Background: at the top of a forklift's mast, a roller's stub axle is fixed through the 18 mm web of an upright. A 16 mm dowel on the stub's axis takes the shear, and four M12 socket screws hold the stub. The dowel ends flush with the web's outer face, and vibration could walk it out.

What is needed:
- Something on the outer face that keeps the dowel in.
- The screws stand on a 40 mm circle at 45° to the upright. Their heads are 18 mm across.
- It must come off when the roller is changed.
- The screws can spare at most 5 mm of their length.
- Indoor air; 400 a year.

The screws are there already, so the simplest keeper is a plate clamped under their heads. It needs no fastener of its own and comes away with them.

It is a disc 64 mm across and 3 mm thick, with four 13.5 mm holes. The screw heads reach 29 mm from the centre, so the disc carries them fully with 3 mm to spare. The holes start 13 mm from the centre, which leaves solid metal over the dowel's 8 mm radius.

Laser cutting makes outline and holes in one pass. S355 suits a plate under tightened heads. Paint would creep there and let the screws loosen, so it is zinc plated.

The model, in build123d:

```python
"""Dowel keeper."""

import math
from functools import cache
from build123d import *

CLEAR = {3: 3.4, 4: 4.5, 5: 5.5, 6: 6.6, 8: 9, 10: 11, 12: 13.5, 16: 17.5}


def circle_of(count, radius, first=0):
    return [(radius * math.cos(math.radians(first + k * 360 / count)), radius * math.sin(math.radians(first + k * 360 / count))) for k in range(count)]


STUB_D = 64
TOP_STUB_SCREWS = circle_of(4, 20, 45)
KEEPER_T = 3


def discs(centres, d, mode=Mode.SUBTRACT):
    with Locations(*centres):
        Circle(d / 2, mode=mode)


@cache
def make_dowel_keeper():
    with BuildPart() as p:
        with BuildSketch():
            Circle(STUB_D / 2)
            discs(TOP_STUB_SCREWS, CLEAR[12])
        extrude(amount=-KEEPER_T)
    return p.part


result = make_dowel_keeper()
```
